Under the bench, a plumber clamps a mixer tap by its threaded pipe, lying on his back with one hand free. This part makes the clamping force.

- Pipe: brass, M32 × 1.5, hanging straight down.
- Above the part lies a steel washer, 55 mm outside, 32.5 mm bore and 5 mm thick, which presses on the bench through rubber.
- Clamping force: 6 kN, spread evenly round the washer.
- Tools: fingers and a small hexagon key, with no more than 2 N m at the key.
- Outside diameter no larger than 60 mm; height at most 12 mm.
- Damp cupboard; it must come undone after years.
- 20,000 a year.

Tightened directly on M32, a nut needs about 38 N m for 6 kN (0.2 × 0.032 × 6,000), far beyond a small key. I split the work: the nut is run up by hand, then three M5 screws through it push against the steel washer. At 2 N m each gives 2 kN (2 / (0.2 × 0.005)).

The screws sit at 120 degrees on a 22 mm radius. There, an 8.5 mm screw head clears the pipe by 1.75 mm, and 3 mm of metal remains outside each hole.

The nut is 55 mm in diameter, like the washer, and 10 mm thick, which gives each M5 thread two diameters of engagement. Its rim is knurled for wet fingers, with 0.5 mm chamfers.

It is brass, turned from hollow bar, which runs freely on the pipe and does not rust on it. The screw holes are drilled and tapped in a jig.

The model, in OpenSCAD:

```openscad
// Fixing nut.

$fn = 96;

PIPE_M = 32;
// the nut's rim is knurled but drawn plain
FIXING_D = 55;
FIXING_H = 10;
FIXING_EDGE = 0.5;
SCREW_M = 5;
SCREW_R = 22;

eps = 0.01;

module chamfered_disc(d, h, edge) {
    hull() {
        cylinder(d = d - 2 * edge, h = h);
        translate([0, 0, edge])
            cylinder(d = d, h = h - 2 * edge);
    }
}

module through_hole(d) {
    translate([0, 0, -eps])
        cylinder(d = d, h = FIXING_H + 2 * eps);
}

difference() {
    chamfered_disc(FIXING_D, FIXING_H, FIXING_EDGE);
    through_hole(PIPE_M);
    for (a = [0, 120, 240])
        rotate([0, 0, a])
            translate([SCREW_R, 0, 0])
                through_hole(SCREW_M);
}
```
